Two small motors and a flat battery hang under the deck of a robot car. One piece a side should locate both motors' tails, bring them their current and help carry the battery. There are two a car, 6,000 a year.

Measure down from the deck's underside, and along the car from midway between the axles.

- Motors: axes at ±28.75 mm, 5.2 down. The flat end cap has a tail 5 mm in diameter and 1 long, and two solder tags, 0.4 x 1.8 x 3 mm, level and 8 mm apart.
- Deck: 1.6 mm thick, with lengthwise slots 11 x 1.8 mm at ±28.75.
- Battery: 43 mm wide, 7 thick, 37 g, lying across between the motors. It may swell by a quarter of its thickness.
- Nothing may hang lower than 14.2 mm.
- 0.4 A a motor; each pulls down with about 3.4 N.

Wires to the motors would cost hand work and could catch on the floor. A rail of 1.6 mm FR4 replaces them: its tracks run from the deck joints to the motor tags, which are soldered straight into it. It is etched and routed in one piece, so the distance between the two motors is fixed by the board.

Each end is a tower 13.5 wide. The motor's end cap seats flat on it, with the tail in a 5.2 mm hole and the tags in slots of 0.8 x 2.4. The tags come 1.4 mm through, for the solder.

Between the towers is a bay 44 wide and 8.8 deep. The battery has 0.5 mm at each side and 1.8 mm above it for swelling. A strap 3.2 mm high carries it, and brings the rail to 12 mm in all, inside the 14.2 allowed.

The tabs are 9.5 wide and 3.6 long.

The part in OpenSCAD (millimetres):

```openscad
// Motor rail.

$fn = 96;

T = 1.6; // laminate
RELIEF = 0.5; // radius routed into the root of a tab, so that its shoulder seats
LEAD_IN = 0.5; // chamfer on the tip of a tab
FOOT_L = 3.6; // tabs that the maker solders
WHEELBASE = 57.5;
AXLE_DROP = 5.2; // from the underside to the axles
CORNER_R = 1;
TAIL_D = 5;
TAGS_APART = 8;
PILOT_PLAY = 0.2; // in diameter, round the motor's tail
RAIL_TAB_W = 9.5;
RAIL_DEEP = 12;
TOWER_W = 13.5; // the rail's two ends, which take the motors
BAY_DEEP = 8.8; // leaves the cell 1.8 to swell, a quarter of its thickness
TAG_SLOT = [0.8, 2.4];

function pair(apart) = [-apart / 2, apart / 2];

// The blank with a solder tab at each place along its shoulder, y = 0. The tabs run out along +y.
module with_tabs(places, width, length) {
    difference() {
        union() {
            children();
            for (x = places)
                translate([x, 0])
                    polygon([
                        [width / 2, 0],
                        [width / 2, length - LEAD_IN],
                        [width / 2 - LEAD_IN, length],
                        [LEAD_IN - width / 2, length],
                        [-width / 2, length - LEAD_IN],
                        [-width / 2, 0]
                    ]);
        }
        for (x = places, side = pair(width + 2 * RELIEF))
            translate([x + side, 0])
                circle(RELIEF);
    }
}

module blank() {
    length = WHEELBASE + TOWER_W;
    r = 3 * CORNER_R;
    difference() {
        hull() {
            translate([-length / 2, r - RAIL_DEEP])
                square([length, RAIL_DEEP - r]);
            for (x = pair(length - 2 * r))
                translate([x, r - RAIL_DEEP])
                    circle(r);
        }
        // the cell's bay
        offset(r = CORNER_R)
            offset(delta = -CORNER_R)
                square([WHEELBASE - TOWER_W, 2 * BAY_DEEP], center = true);
    }
}

module tag_slot() {
    hull()
        for (y = pair(TAG_SLOT[1] - TAG_SLOT[0]))
            translate([0, y])
                circle(d = TAG_SLOT[0]);
}

module rail() {
    linear_extrude(T)
        difference() {
            with_tabs(pair(WHEELBASE), RAIL_TAB_W, FOOT_L)
                blank();
            // the N20's tail and solder tags
            for (x = pair(WHEELBASE))
                translate([x, -AXLE_DROP]) {
                    circle(d = TAIL_D + PILOT_PLAY);
                    for (tag = pair(TAGS_APART))
                        translate([tag, 0])
                            tag_slot();
                }
        }
}

rail();
```
